In a robot joint, this part carries the gear's output to the next link. Zero is the gear's output face, plus is outward. The gear has a 37 mm bore and twelve M5 threads on a 68.4 mm circle. Inside the bore, a bearing's preload washer needs a seat at −2 mm. A 25 × 32 × 4 mm seal must sit round the motor shaft, which ends at +1.5 mm. A wire tube of 17.06 mm outside diameter is fixed in the centre and ends at +9 mm. The link's parting plane is at +10.5 mm, with sixteen V recesses, 1.7 mm deep and with flanks at 30° to that plane, between radii 39 and 45.5 mm, one 3 mm wider. A wedge ring grips 30° slopes from 45.5 mm radius, 2.3 mm behind the plane, in to 42.5 mm. Turning and tilting moments reach 275 Nm, when the joint's brake slips at its highest friction. With three in each of 4,000 arms, 12,000 are needed yearly.

Gear pilot, seal seat, tube bore and coupling must all run true to one axis, so this is a turned part in 6061-T6. Teeth and holes are milled afterwards, and it is anodised.

A 36.96 mm pilot enters the gear by 2 mm; its end is also the preload washer's seat. The 32 mm seal recess starts there and is 4 mm deep. Beyond it, the 17.00 mm bore holds the tube by a 0.06 mm press fit, up to a lip at +9 mm. A 24 mm hub supports the fit.

The disc is 5 mm thick. Twelve M5 screws at 5 kN and a friction of 0.15 hold 12 × 5,000 × 0.15 × 0.0342 = 308 Nm by friction alone, 12% above the 275 Nm. The coupling's neck has a 3.5 mm wall, which sees about 16 MPa at 275 Nm before notch effects. The teeth are 1.3 mm high, so they bear on their flanks.

CAD program (build123d, mm):

```python
"""Large output flange. The gear's output face lies at z = -60, and outward is toward -z."""

import math
from collections import namedtuple
from dataclasses import dataclass
from functools import cache
from build123d import *

CLEAR = {3: 3.4, 4: 4.5, 5: 5.5, 6: 6.6, 8: 8.5}
LEAD_IN = 0.4
SLIP = 0.02
PLATE, PLATE_PILOT, BOARD, SHEET = 3, 1.5, 1.6, 1.5
BOARD_POST = 17
PLATE_POST = 8
SHORT_POST = 8
LONG_POST = 13
BRAKE_GAP = 0.8  # from the released pin and its bush up to the star; wear of the friction rings widens it
BUSH_LENGTH = 8
BUSH_FLOOR = 1
BUSH_TOP = BUSH_LENGTH + BUSH_FLOOR - PLATE - PLATE_PILOT
SOLENOID_OFFSET = 1.5
WASHER = 1
LINING = 0.5
WAVE = 1
RING = 1
READ_GAP = 1.4
CLIP_PEG = 2.6
ENCODER_HUB = 4
HUB_SHOULDER = 1
HUB_TRAVEL = 1  # the output's hub can be set that far either way along its tube
Bolts = namedtuple("Bolts", "count r d length")
Bearing = namedtuple("Bearing", "name bore_r split_r r width")
Key = namedtuple("Key", "width length depth")
Springs = namedtuple("Springs", "name count d bore thick free fitted")
Circlip = namedtuple("Circlip", "d groove thick back lug")
Encoder = namedtuple("Encoder", "bore_r r read_r pole")


@dataclass(eq=False)
class Module:
    """One size of joint. Its origin is where its two axes cross: the cap is toward +z, the output toward -z, the port toward +x."""

    name: str
    radius: float
    out: float  # to the housing's output end
    port: float  # to the port's shoulder
    seam: float  # between two housings
    blend: float  # of barrel and port, at the side
    rim: float
    top: float
    top_tilt: float
    top_edge: float
    post_r: float
    posts: dict  # angle: length of the standoff under the cap
    cap_screw: float
    cap_grip: float
    # From here on: the inside
    wall_r: float
    web: float
    boss_r: float
    ribs: tuple
    ledge: float  # the gear's seat
    gear_r: float
    gear_length: float
    gear_face: float
    race_r: float
    roller: float
    spline_r: float
    gear_bolts: Bolts
    flange_bolts: Bolts
    floor: float
    stator_r: float
    air_r: float
    stack: float
    winding: float
    bearing: Bearing
    seal: tuple  # height and width of a shaft seal
    shaft_bore_r: float
    key: Key  # DIN 6885
    flat: float  # from the axis; it drives both friction washers and the encoder's hub
    springs: Springs  # they press the brake's star up against the circlip; both heights are those of the whole stack
    circlip: Circlip  # DIN 471
    friction_r: float
    lining: tuple  # radii of a friction ring
    encoder: Encoder
    tube_r: float
    tube_bore_r: float
    tube_press: float  # on the radius
    tube_bearing: Bearing
    grommet: tuple  # radii of bore, groove and lips
    twist: float  # from the grommet's seat to the tube's far end: the straight length of wire that takes the joint's turns
    wear: tuple  # bore radius, and width in the seam
    brake_r: float
    brake_angle: float
    notch: float
    window: tuple  # width, from, to
    plugs: dict  # radius and angle on the board

    def __post_init__(self):
        self.gear_front = self.ledge - self.gear_length
        self.front_bearing = self.gear_face + 2 + WAVE
        self.cam = self.front_bearing + self.bearing.width + 1
        self.cam_end = self.ledge - 3
        self.stack_from = self.ledge + self.web + 1.5 + self.winding
        self.stack_to = self.stack_from + self.stack
        self.seat = self.stack_to + self.winding + 1.5 + PLATE_PILOT
        self.deck = self.seat + PLATE
        self.rear_bearing = self.deck + 0.5 - self.bearing.width
        self.bush_top = self.deck + BUSH_TOP
        self.bush_floor = self.bush_top - BUSH_LENGTH
        self.star = self.bush_top + BRAKE_GAP
        self.spring_seat = self.star - LINING - WASHER - self.springs.fitted
        self.circlip_at = self.star + SHEET + LINING + WASHER
        self.board = self.deck + BOARD_POST
        self.motor_ring = self.board - READ_GAP - RING
        self.motor_hub = self.motor_ring - ENCODER_HUB
        self.output_ring = self.board + BOARD + READ_GAP
        self.cable_plate = self.board + BOARD + PLATE_POST
        self.hub_back = self.output_ring + RING + ENCODER_HUB
        self.set_screw, self.top_bearing = self.hub_back - ENCODER_HUB / 2, self.hub_back + HUB_SHOULDER
        self.tube_from, self.tube_to = self.gear_face - 9, self.top_bearing + self.tube_bearing.width - HUB_TRAVEL
        self.roof = self.tube_from + self.twist
        self.solenoid = (self.brake_r + SOLENOID_OFFSET, self.brake_angle)
        self.journal_r = self.bearing.bore_r
        self.cam_r, self.land_r, self.rotor_r = self.journal_r + 0.5, self.journal_r + 1.5, self.journal_r + 2.5
        self.end_r = self.circlip.d / 2
        self.key_at = (self.cam - 1 + self.cam_end) / 2
        self.clip_eye, self.clip_peg = ((self.wall_r - 4.8, self.notch / 2 + y) for y in (-self.grommet[0] - 0.5, 2 + CLIP_PEG / 2))


LARGE = Module(
    "Large", radius=57.5, out=63.5, port=60.5, seam=14, blend=18, rim=36, top=63, top_tilt=5, top_edge=8,
    post_r=51, posts={45: LONG_POST, 135: SHORT_POST, 225: SHORT_POST, 315: LONG_POST}, cap_screw=12, cap_grip=6.5,
    wall_r=53.8, web=3.5, boss_r=43, ribs=(45, 90, 135, 180, 225, 270, 315),
    ledge=-29, gear_r=55, gear_length=28, gear_face=-60, race_r=41.5, roller=3, spline_r=31.2,
    gear_bolts=Bolts(12, 51, 4, 35), flange_bolts=Bolts(12, 34.2, 5, 12), floor=5,
    stator_r=42.5, air_r=27.5, stack=21, winding=4.5, bearing=Bearing("6805", 12.5, 14.4, 18.5, 7), seal=(3.5, 4),
    shaft_bore_r=9.5, key=Key(3, 12, 1.8), flat=11.5, springs=Springs("disc spring", 2, 39.6, 25.5, 0.5, 1.8, 1.3), circlip=Circlip(25, 23.9, 1.2, 3, 4.4), friction_r=20, lining=(13, 18),
    encoder=Encoder(14.5, 22.25, 18.4, 2), tube_r=8.5, tube_bore_r=6.5, tube_press=0.03, tube_bearing=Bearing("6704", 10, 11.4, 13.5, 4), grommet=(1.5, 6.5, 8), twist=120, wear=(53.5, 1.1),
    brake_r=27.5, brake_angle=180, notch=18, window=(40, -12, 30),
    plugs={"motor": (30, 0), "port power": (45, 26), "port data": (46, -24), "shaft power": (32, -42), "shaft data": (32, 42), "brake": (45, 160), "wrist power": (30.5, -22)},
)
FLANGE_STEP, NECK_STEP, BORE_STEP, FLANGE_RIM, FACE_GAP, WEDGE, NECK_FILLET = 12, 15, 18.5, 2.3, 0.1, 30, 1
TEETH, TOOTH_HEIGHT, RECESS_DEPTH = 16, 1.3, 1.7
KEY_TOOTH, KEY_RECESS = 1.6, 3  # by how much they are wider than the rest; their flanks stay 0.35 apart, and the fifteen equal teeth bear
COLLAR, SPIGOT_R, SPIGOT_BORE_R, SPIGOT, SEAM_SCREW_AT = 6.8, 32, 26, 8, 3.7
PLAIN_ANGLES, SUNK_ANGLES = (90, 270), (40, 150, 210, 330)  # one screw stands out of step, so a seam closes one way only


def tan(degrees):
    return math.tan(math.radians(degrees))


def polar(r, degrees, z=0):
    return Vector(r * math.cos(math.radians(degrees)), r * math.sin(math.radians(degrees)), z)


def bolt_places(bolts, z=0):
    return [polar(bolts.r, (k + 0.5) * 360 / bolts.count, z) for k in range(bolts.count)]


def radial(r, degrees, z=0):
    """A plane that looks outward from the z axis; its y is the axis' direction."""
    return Plane(polar(r, degrees, z), polar(1, degrees + 90), polar(1, degrees))


def outline(points):
    """A sketch through corners (x, y); a third number rounds that corner."""
    with BuildSketch() as sketch:
        with BuildLine():
            Polyline([p[:2] for p in points], close=True)
        make_face()
        for radius in sorted({p[2] for p in points if len(p) == 3}):
            corners = sketch.vertices()
            fillet([min(corners, key=lambda v: math.dist((v.X, v.Y), p[:2])) for p in points if p[2:] == (radius,)], radius)
    return sketch.sketch


def section(points):
    """A half section (radius, z), to be revolved about z."""
    return Plane.XZ * outline(points)


def turned(points):
    with BuildPart() as piece:
        revolve(section(points))
    return piece.part


def ring_section(bore_r, r, z0, z1, edge=0):
    if not edge:
        return [(bore_r, z0), (r, z0), (r, z1), (bore_r, z1)]
    return [(bore_r + edge, z0), (r - edge, z0), (r, z0 + edge), (r, z1 - edge), (r - edge, z1), (bore_r + edge, z1), (bore_r, z1 - edge), (bore_r, z0 + edge)]


def ring(*sizes):
    return turned(ring_section(*sizes))


def drill(hole, places):
    """Takes a hole out of the piece being built, at each place."""
    with Locations(*places):
        add(hole, mode=Mode.SUBTRACT)


def plain(d, depth):
    return ring(0, d / 2, -depth, 0)


def flange_section(radius, seam):
    """A coupling flange from its face to its shoulder: (radius, depth behind the parting plane)."""
    back = FLANGE_RIM + (NECK_STEP - FLANGE_STEP) * tan(WEDGE)
    return [(radius - FLANGE_STEP, FACE_GAP), (radius - FLANGE_STEP, FLANGE_RIM), (radius - NECK_STEP, back, NECK_FILLET), (radius - NECK_STEP, seam / 2, NECK_FILLET)]


@cache
def vees(radius, key=KEY_RECESS):
    """The recesses of a coupling, pointing up from the parting plane. The one on +x is wider, so a seam closes one way only."""
    with BuildPart() as bars:
        for k in range(TEETH):
            wider = 0 if k else key / 2
            foot = (RECESS_DEPTH + 2 * FACE_GAP) / tan(WEDGE) + wider
            tip = [(wider, RECESS_DEPTH), (-wider, RECESS_DEPTH)] if wider else [(0, RECESS_DEPTH)]
            plane = radial(radius - BORE_STEP - 1, k * 360 / TEETH)
            extrude(plane * outline([(-foot, -2 * FACE_GAP), (foot, -2 * FACE_GAP), *tip]), BORE_STEP - FLANGE_STEP + 2, dir=plane.z_dir)
    return bars.part


@cache
def teeth(radius):
    with BuildPart() as crown:
        revolve(section(ring_section(radius - BORE_STEP, radius - FLANGE_STEP, -FACE_GAP, TOOTH_HEIGHT)))
        add(vees(radius, KEY_TOOTH), mode=Mode.INTERSECT)
    return crown.part


def facing_down(z):
    return Plane((0, 0, z), (1, 0, 0), (0, 0, -1))


def seam_places(seam, r, angles):
    """Screws round a screwed seam, whose plane lies on the collar's end and looks into the collar."""
    return [Location(seam) * Location(radial(r, a, SEAM_SCREW_AT)) for a in angles]


def drill_spigot(seam):
    drill(plain(3, SPIGOT_R - SPIGOT_BORE_R + 1), seam_places(seam, SPIGOT_R + 0.5, PLAIN_ANGLES + SUNK_ANGLES))


def spigot_section():
    """From the shoulder round the end into the bore: (radius, depth in the collar)."""
    r = SPIGOT_R - 2 * SLIP
    return [(r, 0), (r, SPIGOT - LEAD_IN), (r - LEAD_IN, SPIGOT), (SPIGOT_BORE_R, SPIGOT)]


def output_seam(s):
    return facing_down(-s.out - (s.seam / 2 if s is LARGE else s.seam - COLLAR))


def output_flange_sections(s):
    """The gear's side from the bore outward, then the seam's side from the rim inward."""
    face, floor, seam = s.gear_face, s.gear_face - s.floor, output_seam(s).origin.Z
    pilot_r, pilot, seal_r, hub_r, hub = s.bearing.r - SLIP, s.front_bearing - WAVE, s.journal_r + s.seal[0], s.tube_r + 3.5, s.tube_from - 2
    seal = pilot - s.seal[1]
    bore = [(s.tube_bore_r, s.tube_from), (s.tube_r, s.tube_from), (s.tube_r, seal - LEAD_IN), (s.tube_r + LEAD_IN, seal), (seal_r, seal), (seal_r, pilot - LEAD_IN), (seal_r + LEAD_IN, pilot)]
    back = [(pilot_r - LEAD_IN, pilot), (pilot_r, pilot - LEAD_IN), (pilot_r, face)]
    if s is LARGE:
        rim = [(s.radius - NECK_STEP, face), *[(r, seam + w, *blend) for r, w, *blend in flange_section(s.radius, s.seam)[-2::-1]], (s.radius - BORE_STEP, seam + FACE_GAP)]
    else:
        rim = [(s.wear[0] - 0.3, face), (s.wear[0] - 0.3, seam), *[(r, seam - w) for r, w in spigot_section()]]
    front = [(rim[-1][0], floor), (hub_r, floor), (hub_r, hub), (s.tube_bore_r + 1, hub), (s.tube_bore_r, hub + 1)]
    return bore, back, rim, front


s = LARGE

with BuildPart() as flange:
    revolve(section(sum(output_flange_sections(s), [])))
    drill(plain(CLEAR[s.flange_bolts.d], s.floor), bolt_places(s.flange_bolts, s.gear_face))
    if s is LARGE:
        add(output_seam(s) * teeth(s.radius))
    else:
        drill_spigot(output_seam(s))

result = flange.part
```
